A palm-sized drone needs a cover over its electronics, the face that buyers see first, in a run of 200,000 a year. With z from the floor and radii from the body's centre, it sits on a frame at z 26.4 that is 42.8 mm long from nose to tail, 37.6 mm across its flat sides and 20.3 mm in inner radius at nose and tail; four hinge caps, 12 mm across, lie 26.5 mm out on the diagonals with their tops at z 26.0, and the frame is cut down to that height within 6.7 mm of their axes, and 1.4 × 5 mm tapping screws come up at x ±14.5 from heads seated at z 25.2. Propeller tips pass 20.2 mm from the centre at z 30.6, an aerial lies inside up to z 28.9, an air-pressure sensor inside must breathe, and nothing may stand above z 34.

The crown ends at z 33.95, just under the height limit and well clear of the aerial. Near the propellers the surface drops to a stepped rim at z 27.4, which leaves the tips about 3 mm above it and 1.7 mm from the shoulder inside it.

I mould it in ABS in a polished cavity, so the gloss needs no paint. The wall is about 0.95 mm over the crown, and every inner feature faces down and leaves with the core. Over the nose, where the surface runs out to the edge without the step, a solid rim would be up to 2 mm thick, twice the wall, and would show sink marks in the gloss. So I core it out from below: behind the notch in its edge to a radius of 19.25 mm, just short of the lip, and on each side of the notch in a pocket 4 mm wide that ends 0.1 mm inside the frame's inner edge. The lip and the seat on the frame stay whole. This leaves about 1 mm around the pockets, and at most 1.4 mm at the notch and where the step begins, where edges break up the gloss.

Two lips, 10 mm wide and 1 mm deep, drop inside the frame at nose and tail with about 0.1 mm of play a side and centre the cover. Four small tabs lie on the hinge caps. Skirts reach down to z 25 over the flat sides and finish the round outline there.

The screws bite 3.8 mm into two bosses from inside, so no head shows. Three slots, 2.4 × 0.6 mm, let the pressure sensor breathe.

CAD program (CadQuery, mm):

```python
"""Dome."""

import math
import cadquery as cq

WALL = 0.9
FRAME_WALL = 1.1  # the frame is a narrow ring, filled from one side
DRAFT = 1
PLAY = 0.1  # a side, on running and locating faces
CORNERS = (-45, 45, 135, 225)
BODY_R = 21.5  # nose and tail
SIDE_X = 18.9
DECK_Z = 26.4
DECK_T = 1.2
UNDER_DECK = DECK_Z - DECK_T
CAP_Z = 24
CAP_T = 2
CAP_TOP = CAP_Z + CAP_T
CROWN = [(0, 34.6), (6, 33.8), (11, 32.9), (15, 31.7), (18, 30.15), (20, 28.5), (BODY_R, 26.9)]
STEP_R, STEP_Z = 19.9, 27.4
RIM = [(STEP_R - 0.3, 29.5), (STEP_R, STEP_Z), (STEP_R + 0.5, STEP_Z), (BODY_R + 0.1, 26.7)]  # the stepped rim
SKIRT_Z = 25  # where the rim overhangs the side walls
BROW_ANGLE = 68  # over the nose the dome runs out to the edge, without the step
BAND = [(-20.7, 27.1), (-19, 28.8), (-17, 30.3), (-13.6, 31.95), (-9.2, 33.1), (0, 33.95),
        (9.2, 33.15), (13.6, 32.05), (17, 30.45), (19, 29), (20.3, 27.7)]  # y and height of the band from nose to tail
BAND_R = 90  # its curve across
NOTCH_W, NOTCH_R, NOTCH_Z = 11.6, 20.6, 26.9
EYE_W, EYE_R = 7.2, 18.9
TAB_W, TAB_R, TAB_TOP = 2.2, 23.4, 26.9
ROOM_R, LOCATOR_W, LOCATOR_H = 18.7, 10, 1  # the room under the dome, and two lips that locate it in the frame
BROW_ROOM_R = 19.25  # over the nose the room reaches almost to the lip, so that the rim doesn't sink
BROW_POCKET_R, BROW_POCKET_W, BROW_POCKET_AT = 20.1, 4, 24.5  # and beside the notch almost to the frame: reach, width, and angle from the nose
VENTS, VENT_L, VENT_W, VENT_ANGLE = [(-9.1, 5.6), (-8.7, 7.2), (-8.3, 8.8)], 2.4, 0.6, 25
SCREW_L = 5
PILOT_D = 1.1
BOSS_R = 1.5
DOME_SCREWS = [(14.5, 0), (-14.5, 0)]


def slope(height, draft=DRAFT):
    return abs(height) * math.tan(math.radians(draft))


def post(r, z0, z1):
    """A round post or hole on the z axis: radius r at z0, narrowing by the draft toward z1."""
    (low, r_low), (high, r_high) = sorted([(z0, r), (z1, r - slope(z1 - z0))])
    return cq.Workplane(obj=cq.Solid.makeCone(r_low, r_high, high - low, cq.Vector(0, 0, low)))


def block(length, width, z0, z1):
    """A rib or pocket on the z axis: length x width at z0, narrowing by the draft toward z1."""
    less = 2 * slope(z1 - z0)
    return (
        cq.Workplane("XY", origin=(0, 0, z0))
        .rect(length, width)
        .workplane(offset=z1 - z0)
        .rect(length - less, width - less)
        .loft(ruled=True)
    )


def inset(points, by):
    """An outline moved to its right by a wall's thickness."""
    moved = []
    for k, (u, v) in enumerate(points):
        (u0, v0), (u1, v1) = points[max(k - 1, 0)], points[min(k + 1, len(points) - 1)]
        run = math.hypot(u1 - u0, v1 - v0)
        moved.append((u + by * (v1 - v0) / run, v - by * (u1 - u0) / run))
    return moved


def dome_body(less=0.0):
    """The plain dome with its flat band, as one solid; with less, the room under it."""
    crown = [(0, CROWN[0][1] - less), *inset(CROWN, less)[1:]]
    band = inset(BAND, less)
    body = (
        cq.Workplane("XZ")
        .spline(crown)
        .lineTo(crown[-1][0], DECK_Z - less)
        .lineTo(0, DECK_Z - less)
        .close()
        .revolve(360, (0, 0, 0), (0, 1, 0))
    )
    across_z = CROWN[0][1] - BAND_R
    above_band = (
        cq.Workplane("YZ")
        .spline(band)
        .lineTo(25, band[-1][1] + 2)
        .lineTo(25, 40)
        .lineTo(-25, 40)
        .lineTo(-25, band[0][1] + 2)
        .close()
        .revolve(12, (0, across_z, 0), (1, across_z, 0))
        .rotate((0, 0, across_z), (0, 1, across_z), -6)
    )
    return body.cut(above_band)


def eye_recesses(more=0.0):
    """The two steps in the dome beside the front hinges; with more, the walls behind them."""
    plane = cq.Workplane("XY", origin=(0, 0, STEP_Z + 0.1 - more))
    return (
        plane.polarArray(BODY_R, CORNERS[3], 90, 2)
        .rect(10, EYE_W + 2 * more)
        .extrude(5)
        .cut(plane.circle(EYE_R - more).extrude(5))
    )


def dome_room():
    low, high = DECK_Z - 0.5, CROWN[0][1]
    # behind the notch, from pocket to pocket
    room = post(BROW_ROOM_R, low, high).intersect(
        block(NOTCH_W + BROW_POCKET_W, 10, low, high).translate((0, -BODY_R, 0))
    )
    for angle in (270 - BROW_POCKET_AT, 270 + BROW_POCKET_AT):
        room = room.union(
            block(3, BROW_POCKET_W, low, high)
            .translate((BROW_POCKET_R - 1.5, 0, 0))
            .rotate((0, 0, 0), (0, 0, 1), angle)
        )
    return (
        room.union(post(ROOM_R, low, high))
        .intersect(dome_body(WALL + 0.05))
        .cut(eye_recesses(WALL))
    )


rim = (
    cq.Workplane("XZ")
    .polyline([*RIM, (RIM[-1][0], RIM[0][1])])
    .close()
    .revolve(360 - BROW_ANGLE, (0, 0, 0), (0, 1, 0))
    .rotate((0, 0, 0), (0, 0, 1), 270 + BROW_ANGLE / 2)
)
dome = dome_body().cut(rim).cut(eye_recesses())

# notch in the brow
notch_plane = cq.Workplane("XY", origin=(0, 0, NOTCH_Z))
notch = (
    notch_plane.pushPoints([(0, -BODY_R)])
    .rect(NOTCH_W, 6)
    .extrude(2.5)
    .cut(notch_plane.circle(NOTCH_R).extrude(2.5))
)
dome = dome.cut(notch)

# tabs that lie on the hinge caps
tabs = (
    cq.Workplane("XY", origin=(0, 0, CAP_TOP))
    .polarArray((TAB_R + STEP_R + 0.8) / 2, CORNERS[0], 360, len(CORNERS))
    .rect(TAB_R - STEP_R - 0.8, TAB_W)
    .extrude(TAB_TOP - CAP_TOP)
)
dome = dome.union(tabs).cut(dome_room())

# skirts over the side walls
skirt_plane = cq.Workplane("XY", origin=(0, 0, SKIRT_Z))
skirts = (
    skirt_plane.circle(BODY_R)
    .circle(BODY_R - WALL - 0.1)
    .extrude(DECK_Z - SKIRT_Z)
    .cut(skirt_plane.rect(2 * (SIDE_X + PLAY), 2 * BODY_R + 1).extrude(DECK_Z - SKIRT_Z))
)
dome = dome.union(skirts)

# lips inside the nose and the tail
lip_plane = cq.Workplane("XY", origin=(0, 0, DECK_Z - LOCATOR_H))
lips = (
    lip_plane.circle(BODY_R - FRAME_WALL - 2 * PLAY)
    .circle(BODY_R - FRAME_WALL - WALL - 2 * PLAY)
    .extrude(LOCATOR_H)
    .intersect(lip_plane.rect(LOCATOR_W, 2 * BODY_R).extrude(LOCATOR_H))
)
dome = dome.union(lips)

for x, y in DOME_SCREWS:
    boss = post(BOSS_R + 0.1, CROWN[2][1], DECK_Z).translate((x, y, 0))
    dome = dome.union(boss.intersect(dome_body(WALL / 2)))
pilots = (
    cq.Workplane("XY", origin=(0, 0, DECK_Z))
    .pushPoints(DOME_SCREWS)
    .circle(PILOT_D / 2)
    .extrude(UNDER_DECK + SCREW_L + 0.5 - DECK_Z)
)
vents = (
    cq.Workplane("XY", origin=(0, 0, CROWN[4][1] - 1))
    .pushPoints(VENTS)
    .slot2D(VENT_L, VENT_W, VENT_ANGLE)
    .extrude(6)
)
result = dome.cut(pilots).cut(vents)
```
